- Carries the left drive gearbox of a tracked chassis on a cross member.
- Datum: the output axis, on the gearbox's mounting face. x points rearward, y up.
- Gearbox: 110 mm spigot, 3 mm long. Eight M10 threads on a 130 mm circle, four of them on the x and y axes. Its face touches within 149 mm diameter.
- Cross member: tube 57.15 mm long in x and 47.6 mm high, wall 6.35 mm, corner radius 12.7 mm, rear face at x −173, centre at y −36.7. A 12.7 mm hole in that face can locate the plate.
- A strut of the same section is welded to the outer face at x −111, y −36.7.
- The motor's flange passes forward over the plate from x −117 on, down to y +15.
- Load: 800 N·m about the axis, either way, and 2 kN along x.
- The deburring tumbler takes 300 mm.
- 100 a year.

Torque has to reach a tube 173 mm ahead of the axis, so the plate forks round that tube and is welded to it. It is laser-cut from 9.53 mm S355. Behind the mouth it is 94 mm high, with a section modulus of 14,000 mm³, so 800 N·m gives 57 MPa.

The mouth has 0.6 mm of play on the tube. A tab 8 mm wide enters the tube's hole and sets the plate's place along it. Prongs of 38 mm make the plate 293 mm long, which the tumbler takes. The arm's top edge stays at y +12, 3 mm under the passing motor flange.

Welding distorts the plate, so the gearbox's seat is made afterwards. A face of 156 mm diameter is milled 0.5 mm deep, the spigot's bore is finished to 110.05 mm, and four 11 mm holes are drilled. Three 10 mm holes outside the seat are for tooling.

CAD program (CadQuery, mm):

```python
"""Left gearbox plate. The gearbox lies on z = 0."""

import cadquery as cq

PLATE = 9.53
LEAD_IN = 1
PITCH = 72
LINKS = 73
TEETH = 14
SPAN = (LINKS - TEETH) * PITCH / 2
TREAD_R = 185
PATH_R = 148
AXLE_Z = TREAD_R
SPROCKET_Y = SPAN / 2
WHEEL_D = 140
AXLE_D = 34.925
ROAD_Z = AXLE_Z - PATH_R + WHEEL_D / 2
BEAM_REAR = 889
BEAM_LOW = ROAD_Z + AXLE_D / 2
DRIVE_W, DRIVE_HIGH, DRIVE_WALL = 57.15, 47.625, 6.35  # the tube that takes the drives' torque; the motors' flanges slide off over it
DRIVE_CROSS_Z = BEAM_LOW + DRIVE_HIGH / 2
SPIGOT_D = 110
COVER_PCD = 130
PLATE_R = 82
PLATE_FRONT = BEAM_REAR - SPROCKET_Y
PLATE_ARM = 12
PLATE_CORNER = 12
PRONG, JAW_PLAY = 38, 0.6  # the plate forks round the drive cross member
GEAR_SEAT_D, FACING, TOOLING_HOLE, TOOLING_HOLES = 156, 0.5, 10, [(66, 66), (66, -66), (-66, -66)]  # seat and bore are milled once the plate is welded to its strut
GEAR_PLATE_T = PLATE - FACING
JAW_TAB_W = 8
JAW_TAB_L = 5
PILOT_D = SPIGOT_D + 0.05
M10_CLEAR = 11


def jaw():
    """The mouth by which a drive plate goes over the drive cross member."""
    return (
        cq.Workplane("XY", origin=(PLATE_FRONT - DRIVE_W, DRIVE_CROSS_Z - AXLE_Z, -FACING))
        .rect(2 * DRIVE_W, DRIVE_HIGH + JAW_PLAY)
        .extrude(PLATE)
        .edges("|Z")
        .fillet(2 * DRIVE_WALL)
    )


def gearbox_plate_blank():
    tip = PLATE_FRONT - PRONG
    base = cq.Workplane("XY", origin=(0, 0, -FACING))
    arc_end = -((PLATE_R**2 - PLATE_ARM**2) ** 0.5)
    arc_mid = PLATE_R * 0.5**0.5
    tab = base.center(PLATE_FRONT, DRIVE_CROSS_Z - AXLE_Z).rect(2 * JAW_TAB_L, JAW_TAB_W).extrude(PLATE)
    holes = base.pushPoints(TOOLING_HOLES).circle(TOOLING_HOLE / 2).extrude(PLATE)
    return (
        base.moveTo(tip, -PLATE_R)
        .lineTo(PLATE_R, -PLATE_R)
        .lineTo(PLATE_R, PLATE_R)
        .lineTo(0, PLATE_R)
        .threePointArc((-arc_mid, arc_mid), (arc_end, PLATE_ARM))
        .lineTo(tip, PLATE_ARM)
        .close()
        .extrude(PLATE)
        .edges("|Z")
        .filter(lambda e: e.Center().x > tip + 1 and abs(e.Center().x) > 1)
        .fillet(PLATE_CORNER)
        .cut(jaw())
        .union(tab)
        .cut(holes)
    )


r = PILOT_D / 2
seat = cq.Workplane("XY", origin=(0, 0, -FACING)).circle(GEAR_SEAT_D / 2).extrude(FACING)
# the gearbox's spigot, 110 h8
bore = (
    cq.Workplane("XZ")
    .polyline([(0, 0), (r + LEAD_IN, 0), (r, LEAD_IN), (r, GEAR_PLATE_T), (0, GEAR_PLATE_T)])
    .close()
    .revolve(360, (0, 0), (0, 1))
)
screws = cq.Workplane("XY").polarArray(COVER_PCD / 2, 0, 360, 4).circle(M10_CLEAR / 2).extrude(GEAR_PLATE_T)

result = gearbox_plate_blank().cut(seat).cut(bore).cut(screws)
```
